- Rear wall of a small weatherproof camera housing on a robot's mast.
- The housing is a U of 3 mm aluminium sheet, open to the left. Inside it is 134 mm high and 89 mm deep, and its two inner corners have a 4.5 mm radius.
- A 2 mm lid closes the open side. At this end it is held by two M4 screws, 100 mm apart about mid-height and 4 mm in from the housing's rear edge, driven in parallel to this wall.
- The wall ends flush with the U's rear edge and its open side.
- Room toward the camera inside: 45 mm from the rear edge.
- Rain, sun and vibration. The lid is opened for service.
- 12 a year.

The lid's screws decide this wall. They enter its edge, so the edge must hold an M4 thread. At 8 mm thick, a thread in the middle keeps 2 mm of metal on either side and sits exactly 4 mm from the rear edge. A 3 mm wall would need separate tapped blocks at both corners.

It is 5052, which welds easily to the housing, and the laser cuts its outline: 89 × 134 mm, with two corners rounded to 4.5 mm so that they fit the bends of the U without a gap to fill.

The two threads are drilled 10 mm deep from the edge, at 50 mm above and below the middle. There is no other hole, so water has no way in from behind. The thick edge also gives the lid a broad face to seal on.

The model, in build123d:

```python
"""Camera back. x runs forward, y to the left and z up: the housing's rear edge is at x = -65, its open side at y = 130 and its mid-height at z = 0."""

from build123d import *

FRONT = (1, 0, 0)
LEFT = (0, 1, 0)
CUT = Mode.SUBTRACT


def cross(x):
    """Sketch plane for (y, z); it extrudes forward."""
    return Plane.YZ.offset(x)


def spot(way, point):
    """A place on a face that looks along way."""
    return Plane(point, x_dir=LEFT if way[0] else FRONT, z_dir=way).location


def grid(centre, long, wide=0):
    """Places at the corners of a rectangle, or at the ends of a line."""
    return [centre * Pos(x, y) for x in sorted({-long / 2, long / 2}) for y in sorted({-wide / 2, wide / 2})]


def lifted(places, by):
    return [p * Pos(0, 0, by) for p in places]


WALL = 3
CAMERA_IN = 38
CAMERA_OUT = 130
CAMERA_LONG, CAMERA_HIGH, CAMERA_END_T = 130, 140, 8
CAMERA_SCREWS = grid(spot(LEFT, (0, CAMERA_OUT, 0)), CAMERA_LONG - CAMERA_END_T, 100)


def outline(plane, points):
    """A closed sketch through (u, v) points; a third number rounds that corner."""
    with BuildSketch(plane) as sketch:
        corners = [p[:2] for p in points]
        clockwise = sum(a[0] * b[1] - a[1] * b[0] for a, b in zip(corners, corners[1:] + corners[:1])) < 0
        Polygon(*(corners[::-1] if clockwise else corners), align=None)
        for u, v, radius in (p for p in points if len(p) > 2):
            fillet(sketch.vertices().sort_by_distance((u, v, 0))[0], radius)
    return sketch.sketch


def prism(plane, points, depth, mode=Mode.ADD):
    extrude(outline(plane, points), depth, dir=plane.z_dir, mode=mode)


def drill(places, diameter, depth):
    """Holes into the faces at these places; at a screw's own diameter they are threads."""
    with Locations(*lifted(places, -depth / 2)):
        Cylinder(diameter / 2, depth, mode=CUT)


def camera_end(x):
    half = CAMERA_HIGH / 2 - WALL
    prism(cross(x), [(CAMERA_OUT, half), (CAMERA_IN + WALL, half, 1.5 * WALL), (CAMERA_IN + WALL, -half, 1.5 * WALL), (CAMERA_OUT, -half)], CAMERA_END_T)
    drill(CAMERA_SCREWS, 4, 10)


with BuildPart() as back:
    camera_end(-CAMERA_LONG / 2)

result = back.part
```
